Under a fine-feed slide, this housing holds an 8 mm tool bar, lengthwise or crosswise, and also the slide's oil cartridge. Datum, with the unit upside down: one end of the slide's 20 mm wide back, and its centre line. The slide has a groove 11 mm wide and 0.9 mm deep, and M2 threads at 10.5 mm, 7.3 mm either side. The cartridge's axis is 5 mm off that back; its 11.47 mm case bottoms at 18 mm, and its wider ring begins at 24.3 mm. An M2 cone-point set screw at 19.6 mm bears in a V-groove round the case at 19.8 mm, and so keeps it bottomed. A lug, 8.4 mm wide and rounded about the axis, reaches in from the slide and travels from 2.75 to 17.75 mm, with a return spring of 14.3 N, whose guide rod has a head 4.9 mm wide and 1.2 mm thick on the cartridge's axis. The bar is pressed down with 175 N by a plate 10 mm wide. The plate's M3 screw stands 6.5 mm from the bar's axis, and its heel, 13.5 mm from that axis, rests 6.5 mm below the bar's top. Tools weigh up to 105 g. 300 a year.

Two directions for one bar mean two crossing 90° V-grooves of equal depth. I mill them into the top of an aluminium 6061 block, 24 x 20 x 16.3 mm. The bar touches 2.8 mm either side of each groove's centre, just below the top, and its own top then stands 6.5 mm above the table, as the plate's heel needs.

The two M2 screws into the slide go down through the cross groove at 10.5 mm. Their 4.2 mm counterbores fit between the bar's lines of contact.

For the lengthwise bar the heel falls outside the 20 mm width, so a ledge 6 mm long reaches out to 13.5 mm. For the crosswise bar it lands on the table's far end. Each position has its own M3 thread, 5.8 mm deep; half of the screw's 350 N reaches the bar.

Below, an 11.5 mm seat 6 mm deep takes the cartridge, with 2.4 mm of metal left under the long groove. A tongue lines the block up with the slide.

The model, in CadQuery:

```python
"""Tool table. The Y slide's housing; two like V-grooves take the ball joint's 8 mm fixing bar, lengthwise for the R set-up and across for the L."""

import math
import cadquery as cq

COARSE = {1.6: 0.35, 2: 0.4, 2.5: 0.45, 3: 0.5, 4: 0.7, 5: 0.8}
CLEARANCE = {1.6: 1.8, 2: 2.2, 2.5: 2.7, 3: 3.4, 4: 4.5}
DRILL_POINT = 140
LEAD_IN = 0.3
SEAT_D = 11.5
CASE_L = 9
CASE_SCREW = 2
CASE_SCREW_Z = -7.4
SLIDE_W = 20
AXIS_Z, RIM_X, HOUSING_L = 5, 27, 24  # the cartridge's axis and rim; where the room for its ring begins
TONGUE_W = 11
TONGUE_H = 0.8
LAP_PLAY = 0.04
LUG_R = 1.5
SLOT_W = 9
GUIDE_HEAD_L = 1.2
GUIDE_SEAT_D = 5
END_WALL = 2.5
HOUSING_SCREW = 2
HOUSING_SCREW_Y = 7.3
HOUSING_SEAT_Z, HOUSING_SINK_D = 4.8, 4.2
SEAT_X = RIM_X - CASE_L
NOTCH_L = 5.3
NOTCH_H = 3.4
NOTCH_DEPTH = 2
NOTCH_R = 0.75
TABLE_FLANK_L, TABLE_H, TABLE_R, BAR_D, BAR_Z, CROSS_VEE_X = 21.5, 16.3, 0.5, 8, 18.8, 10.5
TABLE_REBATE = 2  # the flank at +y ends at TABLE_FLANK_L; set back this far, the table runs on to HOUSING_L, so that the cartridge's seat is 6 mm deep
LEDGE_Y, LEDGE_L, LEDGE_H = -13.5, 6, 8  # the clamp plate's heel stands on it, as far behind the screw as the bar lies before it
CLAMP_X = 5
CLAMP_T = 2.5
CLAMP_SCREW = 3
CLAMP_SCREW_L = 14
CLAMP_SCREW_Y = -6.5
LEFT_CLAMP_Y = 6  # for the L set-up the bar lies in the cross V, and the clamp is turned a quarter onto a second hole, its heel on the table's far end
TABLE_VEE_Z = BAR_Z - BAR_D / 2 * math.sqrt(2)


def cone_height(d, angle):
    return d / 2 / math.tan(math.radians(angle / 2))


def tapped(at, d, grip):
    """A blind thread for a screw that enters by grip."""
    lead = COARSE[d]
    depth = grip + 1.6 * lead
    pilot, pilot_depth = d - lead, depth + 1.6 * lead
    profile = [(0, 0), (d / 2, 0), (d / 2, -depth), (pilot / 2, -depth), (pilot / 2, -pilot_depth),
               (0, -pilot_depth - cone_height(pilot, DRILL_POINT))]
    return cq.Workplane("XZ").polyline(profile).close().revolve(360, (0, 0, 0), (0, 1, 0)).translate(at)


def block(xs, ys, zs):
    """A box between two x, two y and two z."""
    size = [abs(b - a) for a, b in (xs, ys, zs)]
    return cq.Workplane("XY", origin=(min(xs), min(ys), min(zs))).box(*size, centered=False)


def both(width):
    return (-width / 2, width / 2)


def vee(y, apex, top):
    return [(y, apex), (y + top - apex, top), (y - top + apex, top)]


def housing(length, height):
    """A block with a tongue for the outer slider's groove, and a channel for the lug."""
    channel = (
        block((END_WALL, END_WALL + 2 * length), both(SLOT_W), (-TONGUE_H, AXIS_Z))
        .edges("|Z").fillet(LUG_R)
    )
    return (
        block((0, length), both(SLIDE_W), (0, height))
        .union(block((0, SEAT_X), both(TONGUE_W - LAP_PLAY), (-TONGUE_H, 0)))
        .cut(channel)
    )


def notch(depth):
    """The notch in a housing's flank, beside the cartridge's ring; it runs out at the housing's end."""
    length = NOTCH_L + 2 * NOTCH_R
    return (
        cq.Workplane("XZ", origin=(0, SLIDE_W / 2, 0))
        .center(HOUSING_L - NOTCH_L + length / 2, NOTCH_H / 2 - NOTCH_R)
        .rect(length, NOTCH_H + 2 * NOTCH_R)
        .extrude(depth)
        .edges("|Y").fillet(NOTCH_R)
    )


TABLE_SCREWS = [(CROSS_VEE_X, y) for y in both(2 * HOUSING_SCREW_Y)]  # the table's are sunk in its cross V, between the lines where the bar touches
CLAMP_Z = BAR_Z + BAR_D / 2
LEDGE = ([CLAMP_X + x for x in both(LEDGE_L)], (LEDGE_Y, -SLIDE_W / 2), (TABLE_H - LEDGE_H, TABLE_H))
REBATE = ((TABLE_FLANK_L, HOUSING_L), (SLIDE_W / 2 - TABLE_REBATE, SLIDE_W / 2), (-TONGUE_H, TABLE_H))
CLAMP_SEATS = {"R": (CLAMP_X, CLAMP_SCREW_Y), "L": (CROSS_VEE_X - CLAMP_SCREW_Y, LEFT_CLAMP_Y)}

piece = (
    housing(HOUSING_L, TABLE_H)
    .edges("|Z and <X and >Y").fillet(TABLE_R)
    .union(block(*LEDGE))
    .cut(block(*REBATE))
    .cut(cq.Workplane("YZ").polyline(vee(0, TABLE_VEE_Z, TABLE_H)).close().extrude(HOUSING_L))
    .cut(cq.Workplane("XZ").polyline(vee(CROSS_VEE_X, TABLE_VEE_Z, TABLE_H)).close().extrude(-LEDGE_Y, both=True))
    .cut(notch(NOTCH_DEPTH))
)

# Cartridge seat, piston room and guide rod's seat
cartridge_room = (
    cq.Workplane("XY", origin=(0, 0, AXIS_Z))
    .polyline([
        (HOUSING_L, 0),
        (HOUSING_L, SEAT_D / 2 + LEAD_IN),
        (HOUSING_L - LEAD_IN, SEAT_D / 2),
        (SEAT_X, SEAT_D / 2),
        (SEAT_X, SLOT_W / 2),
        (END_WALL, SLOT_W / 2),
        (END_WALL, GUIDE_SEAT_D / 2),
        (END_WALL - GUIDE_HEAD_L, GUIDE_SEAT_D / 2),
        (END_WALL - GUIDE_HEAD_L, 0),
    ])
    .close()
    .revolve(360, (0, 0, 0), (1, 0, 0))
)

# Set screw
set_screw = (
    cq.Workplane("XZ", origin=(RIM_X + CASE_SCREW_Z, -SLIDE_W / 2, AXIS_Z))
    .circle(CASE_SCREW / 2)
    .extrude(-(SLIDE_W / 2 - SEAT_D / 2 + 0.2))
)

piece = piece.cut(cartridge_room).cut(set_screw)

# The screws into the outer slider
piece = (
    piece.copyWorkplane(cq.Workplane("XY", origin=(0, 0, TABLE_H)))
    .pushPoints(TABLE_SCREWS)
    .cboreHole(CLEARANCE[HOUSING_SCREW], HOUSING_SINK_D, TABLE_H - HOUSING_SEAT_Z)
)

for x, y in CLAMP_SEATS.values():
    piece = piece.cut(tapped((x, y, TABLE_H), CLAMP_SCREW, CLAMP_SCREW_L - CLAMP_T - CLAMP_Z + TABLE_H))

result = piece
```
